- Carries the swivel fitting of a cable hose on top of a robot's forearm.
- Datum: the top face of the bracket below it, on the elbow's axis.
- Bracket: 6.35 mm plate with four 4.5 mm holes on a 59 mm circle, 90° apart, and a 36 mm hole in the middle for the harness.
- Fitting: M50 × 1.5 thread, 12 mm long, under a hexagon 58 mm across flats.
- A plastic cover surrounds it, its top about 13 mm above the bracket, with a 72 mm opening. The cover must lift off past the fitting, and the fitting must seat clear of the cover.
- A hand may lean on the hose with 200 N, downward.
- 400 a year, used indoors.

The bracket's plate is too thin for a 12 mm thread, so the thread gets its own ring. It is turned from aluminium 6061, threaded and parted off, then anodised.

At 14 mm high it takes the whole thread and puts the fitting's seat about 1 mm above the cover. The outside is 68 mm. That supports the hexagon, which is 67 mm over its corners, and leaves 2 mm all round in the cover's opening, so the cover lifts straight off.

Four M4 threads on the 59 mm circle are tapped from below, 10 mm deep. They lie midway in the ring, with 2.5 mm of metal toward the big thread and 2.5 mm toward the outside. Being blind, they leave the fitting's seat whole.

The 200 N presses the ring on to the bracket. Over π/4 × (68² - 50²) = 1,668 mm² that is about 0.1 MPa, so the thread and screws set the size, not the load.

The part in CadQuery (millimetres):

```python
"""Hose boss."""

import math
import cadquery as cq

PITCH = {3: 0.5, 4: 0.7, 5: 0.8, 6: 1, 8: 1.25, 10: 1.5, 12: 1.75}
CORE = {3: 2.5, 4: 3.3, 5: 4.2, 6: 5, 8: 6.8, 12: 10.2}
LEAD_IN = 0.5
FITTING_THREAD = 50
CLAMP_PITCH = 59
HOSE_BOSS_D = 68
HOSE_BOSS_H = 14


def ring(pcd, count, start=0):
    """Points on a bolt circle."""
    return on_circle(pcd, [start + 360 * k / count for k in range(count)])


def on_circle(pcd, angles):
    return [(pcd / 2 * math.cos(math.radians(a)), pcd / 2 * math.sin(math.radians(a))) for a in angles]


CLAMP_SCREWS, HOSE_BOSS_SCREWS = ring(CLAMP_PITCH, 2, 90), ring(CLAMP_PITCH, 2)  # the hose boss is held by both pairs


def bore(places, d, depth):
    return cq.Workplane("XY").pushPoints(places).circle(d / 2).extrude(depth)


def tap(places, m, depth):
    """A blind thread, with its core hole two pitches deeper."""
    return bore(places, m, depth).union(bore(places, CORE[m], depth + 2 * PITCH[m]))


boss = (
    cq.Workplane("XY")
    .circle(HOSE_BOSS_D / 2)
    .extrude(HOSE_BOSS_H)
    .faces(">Z")
    .edges()
    .chamfer(LEAD_IN)
    .faces(">Z")
    .workplane(origin=(0, 0, HOSE_BOSS_H))
    .hole(FITTING_THREAD)
    .cut(tap(CLAMP_SCREWS + HOSE_BOSS_SCREWS, 4, 10))
)

result = boss
```
